- Yearly quantity 300, one on each welding robot.
- Holds the torch below the robot's tool disc, on the tool axis, and lets it be changed without teaching the robot again.
- Datum: the disc's upper face and the tool axis; depths downward.
- The disc is Ø102 and 15 thick, with a flat at x −40. In the flat: two M6 threads, 12 deep, at y ±11, depth 7.5; a Ø4 dowel at y 0, depth 4, stands 5 out.
- On the disc's upper face lies an insulator, also Ø102 but without the flat, so it reaches out over whatever is screwed there.
- Torch: a Ø43.98 cylinder from depth 97 to 137, above a Ø50 shoulder. A key 4 wide stands 1.5 out of it toward +x.
- A Ø22 cable enters the torch from above and needs room to bend.
- Stay within 70 of the axis; the robot works in narrow frames.
- Up to 10 N m of bending from the torch. Heat and spatter.

The torch must hang on the axis while the cable comes down the same line, so I carry it from one side: a post at the disc's flat and a clamp ring round the torch. Both are milled from one aluminium block, which leaves no joint to slip.

A 3 mm step under the disc sets the height, and the dowel the side. In a round hole the dowel would fix the height too, and could keep the step off the disc, so it stands in an upright slot, 4 mm wide and 4.5 mm high, with 0.25 mm of play above and below. The post's top lies 0.5 mm under the insulator; if it were level with the disc's face, a post 0.1 mm too tall would hold the step 0.1 mm off. Below the disc the post is 36 × 21 mm. The weakest section is behind the heads of the two screws; counting only the 22.8 × 11.5 mm left there, 10 N m gives 20 MPa.

The ring is 38 mm high, and the torch is pushed up until its shoulder meets it. Its 44 mm bore has a 2 mm slit through a lug, closed by one M6 screw that threads into the lug's far half. One screw makes a torch change quick. A broached keyway, 4 × 1.8 mm, clocks the torch, and the 6 mm wall still keeps 4.2 mm behind it. The post's lower corner is cut off by 22 mm to clear the work.

The part in FreeCAD (millimetres):

```python
"""Torch holder. Z runs up the tool axis; the disc's upper face, from which depths are measured, lies at z = -173."""

import FreeCAD as App
import Part
from FreeCAD import Vector
import math

X, Y, Z = Vector(1, 0, 0), Vector(0, 1, 0), Vector(0, 0, 1)
LEAD_IN = 0.8


def block(xs, ys, zs):
    return Part.makeBox(xs[1] - xs[0], ys[1] - ys[0], zs[1] - zs[0], Vector(xs[0], ys[0], zs[0]))


def outline(corners, z):
    """A face at height z from corners (x, y) or (x, y, radius)."""
    points = [Vector(c[0], c[1], z) for c in corners]
    turns = []
    for k, corner in enumerate(corners):
        come = (points[k] - points[k - 1]).normalize()
        go = (points[(k + 1) % len(points)] - points[k]).normalize()
        r = corner[2] if len(corner) > 2 else 0
        bend = come.getAngle(go)
        run = r * math.tan(bend / 2)
        inward = (go - come).normalize()
        middle = points[k] + inward * (r / math.cos(bend / 2) - r)
        turns.append((points[k] - come * run, middle, points[k] + go * run))
    edges = []
    for (_, _, last), (start, middle, end) in zip(turns[-1:] + turns[:-1], turns):
        if (start - last).Length > 1e-6:
            edges.append(Part.LineSegment(last, start).toShape())
        if (end - start).Length > 1e-6:
            edges.append(Part.Arc(start, middle, end).toShape())
    return Part.Face(Part.Wire(edges))


def drill(at, way, d, depth, sink=None):
    """Tools for a through hole: its mouth, the way the tool goes, and its size."""
    tools = [Part.makeCylinder(d / 2, depth, at, way)]
    if sink:  # a counterbore: diameter, depth
        tools.append(Part.makeCylinder(sink[0] / 2, sink[1], at, way))
    return tools


DISC_Z = (-188, -173)
POST_X, POST_HALF, POST_STEP = (-58, -40), 18, 3  # the step bears on the disc's underside
POST_PLAY = 0.5  # under the insulator, and in height for the dowel, so that the step alone sets the height
TORCH_KEY = 4, 1.8  # clocks the torch in its clamp: width, depth of the keyway
CLAMP_Z, CLAMP_D, TORCH_D = (-310, -272), 56, 44
CLAMP_LUG, CLAMP_SLIT = (12, -40), 2  # half width and reach of the lug
POST_CHAMFER = 22
POST_HOLES = [Vector(POST_X[0], y, sum(DISC_Z) / 2) for y in (-11, 11)]
POST_DOWEL = Vector(POST_X[1], 0, DISC_Z[1] - 4)
DOWEL_D, DOWEL_DEPTH = 4, 5.3
CLAMP_TAP = Vector(-CLAMP_SLIT / 2, -32, sum(CLAMP_Z) / 2)
CLAMP_GRIP = CLAMP_LUG[0] + CLAMP_SLIT / 2 + 6
CLAMP_HOLE = CLAMP_TAP + X * CLAMP_GRIP


def clamp_side():
    """The clamp seen from above: post, collar and lug."""
    r, (half, reach) = CLAMP_D / 2, CLAMP_LUG
    return [
        (POST_X[0], POST_HALF),
        (POST_X[0], -POST_HALF),
        (-r, -POST_HALF, 8),
        (-r + 6, -r + 2, 8),
        (-half, -r + 2, 5.5),
        (-half, reach, 2),
        (half, reach, 2),
        (half, -r + 2, 5.5),
        (r, -r + 2, 10),
        (r, r, r),
        (-r + 8, r, 14),
        (-r, POST_HALF, 8),
    ]


def dowel_slot():
    """The upright slot in which the dowel sets only the side."""
    r = DOWEL_D / 2
    rise = POST_PLAY / 2
    a, b = POST_DOWEL - Y * r - Z * rise, POST_DOWEL + Y * r - Z * rise
    c, d = POST_DOWEL + Y * r + Z * rise, POST_DOWEL - Y * r + Z * rise
    wire = Part.Wire([
        Part.Arc(a, POST_DOWEL - Z * (r + rise), b).toShape(),
        Part.LineSegment(b, c).toShape(),
        Part.Arc(c, POST_DOWEL + Z * (r + rise), d).toShape(),
        Part.LineSegment(d, a).toShape(),
    ])
    return Part.Face(wire).extrude(X * -DOWEL_DEPTH)


low, high = CLAMP_Z
clamp = outline(clamp_side(), low).extrude(Z * (high - low))
post = block(POST_X, (-POST_HALF, POST_HALF), (high, DISC_Z[1] - POST_PLAY))
step = block((POST_X[1], POST_X[1] + POST_STEP), (-POST_HALF, POST_HALF), (high, DISC_Z[0]))
holder = clamp.multiFuse([post, step]).removeSplitter()

y = -POST_HALF - 1
chamfer = Part.Face(Part.makePolygon([
    Vector(POST_X[0], y, low),
    Vector(POST_X[0] + POST_CHAMFER, y, low),
    Vector(POST_X[0], y, low + POST_CHAMFER),
    Vector(POST_X[0], y, low),
])).extrude(Y * (2 * POST_HALF + 2))

tools = [
    chamfer,
    Part.makeCylinder(TORCH_D / 2, high - low, Z * low),
    Part.makeCone(TORCH_D / 2 + LEAD_IN, TORCH_D / 2, LEAD_IN, Z * low),
    block((-CLAMP_SLIT / 2, CLAMP_SLIT / 2), (CLAMP_LUG[1], 0), CLAMP_Z),
    block((0, TORCH_D / 2 + TORCH_KEY[1]), (-TORCH_KEY[0] / 2, TORCH_KEY[0] / 2), CLAMP_Z),
    dowel_slot(),
]
for at in POST_HOLES:
    tools += drill(at, X, 6.6, POST_X[1] - POST_X[0], (11, 6.5))
tools += drill(CLAMP_TAP, -X, 6, CLAMP_LUG[0] - CLAMP_SLIT / 2)
tools += drill(CLAMP_HOLE, -X, 6.6, CLAMP_GRIP, (11, 6))

for tool in tools:
    holder = holder.cut(tool)

result = holder.removeSplitter()
Part.show(result)
```
